Under the sheet-steel cover of a 48 V trolley lie the battery's plug and its switch. The cover has an opening above them, and this part closes it.

- Opening: 48 mm along the trolley, 240 mm across.
- Around it are four M4 nuts set in the sheet, at ±28 mm along and ±138 mm across from the opening's centre.
- Ahead of the opening a moving skirt passes 43 mm from its centre and must stay free.
- The part is handled right above battery terminals, so dropping it in must not cause a short circuit.
- A hand may lean on it.
- Indoors, 0 to 50 °C; 300 a year.

Anything that can fall onto battery terminals should be an insulator, so the hatch is acetal rather than sheet metal. At 300 a year a mould wouldn't pay, and a flat plate needs only a laser cut, drilling and counterboring.

It measures 80 × 304 mm. Toward the skirt that is 40 mm from the centre, which leaves 3 mm free, and still over 2 mm when the hatch lies at the end of its screws' 0.75 mm of play. It rests on 16 mm of sheet along both long sides and 32 mm at the ends. A leaning hand therefore bends it only across the 48 mm opening, and 8 mm of acetal is stiff there without ribs or a folded rim.

Four 5.5 mm holes match the nuts, each with a 12 mm edge to the long side. Flat counterbores 10 mm wide and 3 mm deep take the 2.2 mm heads of M4 × 10 button-head screws, which the thickness allows with 5 mm left under the heads, so nothing stands up to catch a sleeve or a lead. The outer corners are rounded to 2 mm.

Countersunk heads would sit flush too, but their cones leave the plate no room to grow. Over the 276 mm between the screws, acetal warmed from 20 to 50 °C gains 276 × 30 × (110 − 12) × 10⁻⁶ = 0.8 mm on the steel, so a countersunk hatch would bow up or strain its screws. The wider holes leave 0.75 mm of play all round for the 0.4 mm at each end, and the plate slides under the flat heads. For that the screws are done up only lightly, and a nylon patch on the thread keeps them from working loose.

The model, in CadQuery:

```python
"""Hatch."""

import cadquery as cq

SIDES = (-1, 1)


def four(x, y, centre=0):
    """The corners of a rectangle."""
    return [(centre + i * x, j * y) for i in SIDES for j in SIDES]


HATCH_L = 80
HATCH_W = 304
HATCH_T = 8
HATCH_SCREWS = four(28, 138)
HATCH_HOLE, HATCH_BORE, HATCH_BORE_DEPTH = 5.5, 10, 3  # for M4 button heads; lets the acetal grow

result = (
    cq.Workplane("XY")
    .box(HATCH_L, HATCH_W, HATCH_T, centered=(True, True, False))
    .edges("|Z")
    .fillet(2)
    .faces(">Z")
    .workplane(origin=(0, 0, HATCH_T))
    .pushPoints(HATCH_SCREWS)
    .cboreHole(HATCH_HOLE, HATCH_BORE, HATCH_BORE_DEPTH)
)
```
